- Joins a robot's camera post to the servo that pans it.
- Datum: the top face of the servo's horn, on the pan axis; up is positive.
- Horn: 20 mm across, 4 mm thick, with two M3 threads at ±7 mm, 4 mm deep.
- The servo's case has a boss 13 mm across that ends at −5; the rest of the case ends at −6.6. The hub must not rub on either.
- Post: a tube of 28 mm outside and 22 mm bore. Its lower end is at 5.4, and it has two opposite 3.4 mm side holes at 9.4. Inside it, the heads of the camera's screws hang down to 13.4; the hub must stay below them.
- The post must come off without disturbing the servo.
- Load: up to 2 N m of turning, either way, over ±170 degrees, and knocks on the camera.
- Outdoors, in rain.
- 30 a year.

The horn's screws lie inside the post, where no driver reaches once the camera is on. So the joint is split: the hub is screwed to the horn first, and the post then slips over it and is held from the side.

The hub is turned from 6061. A 28 mm collar, flush with the post, reaches 4 mm down over the horn. Its 20.1 mm bore centres it, so a knock on the camera presses on the horn's rim and not only on two small screws. The collar ends 1 mm above the servo's boss level.

Above it a 21.96 mm spigot, 7.5 mm long, fills the post's bore. Two M3 threads, 6.5 mm deep, meet the post's side holes. The horn's screws sit in deep counterbores with 4.5 mm left under their heads, so M3 × 8 screws hold 3.5 mm in the horn. At 2 N m each carries 2 / 0.014 = 143 N.

The model, in CadQuery:

```python
"""Pan hub. The datum, the top face of the servo's horn, lies at z = 16.6; z runs up the pan axis."""

import cadquery as cq

SERVO_HORN = (20, 16.6)
PAN_POST_D = 28
PAN_SPIGOT = (22, 29.5)
PAN_SPLIT = 22
PAN_SCREW_Z = 26
PITCH = {3: 0.5, 4: 0.7, 5: 0.8, 6: 1, 8: 1.25}
CLEAR = {3: 3.4, 4: 4.5, 5: 5.5, 6: 6.6, 8: 9}
TAP_DRILL = {3: 2.5, 4: 3.3, 5: 4.2, 6: 5, 8: 6.8}
CAP_HEAD = {3: 5.5, 4: 7, 5: 8.5, 6: 10}
SIDES = (-1, 1)


def tapped(body, plane, m, depth):
    """Threads at their major diameter; a blind one is drilled three pitches deeper."""
    thread = cq.Workplane(plane).circle(m / 2).extrude(-depth)
    drill = cq.Workplane(plane).circle(TAP_DRILL[m] / 2).extrude(-(depth + 3 * PITCH[m]))
    return body.cut(thread).cut(drill)


HORN_BOLTS = [(x, 0) for x in (-7, 7)]
POST_FOOT = SERVO_HORN[1] - 4

spigot, top = PAN_SPIGOT

# it is screwed to the servo's horn, and the post to it
hub = (
    cq.Workplane("XY", origin=(0, 0, POST_FOOT))
    .circle(PAN_POST_D / 2)
    .extrude(PAN_SPLIT - POST_FOOT)
    .faces("<Z or >Z")
    .edges()
    .chamfer(0.4)
)
hub = hub.union(
    cq.Workplane("XY", origin=(0, 0, PAN_SPLIT))
    .circle((spigot - 0.04) / 2)
    .extrude(top - PAN_SPLIT)
    .faces(">Z")
    .edges()
    .chamfer(0.4)
)
hub = hub.cut(
    cq.Workplane("XY", origin=(0, 0, POST_FOOT))
    .circle((SERVO_HORN[0] + 0.1) / 2)
    .extrude(SERVO_HORN[1] - POST_FOOT)
)
hub = (
    hub.faces(">Z")
    .workplane(origin=(0, 0, top))
    .pushPoints(HORN_BOLTS)
    .cboreHole(CLEAR[3], CAP_HEAD[3] + 0.5, top - SERVO_HORN[1] - 4.5, depth=top - SERVO_HORN[1])
)
for s in SIDES:
    side = cq.Plane(origin=(0, s * spigot / 2, PAN_SCREW_Z), xDir=(1, 0, 0), normal=(0, s, 0))
    hub = tapped(hub, side, 3, 6.5)

result = hub
```
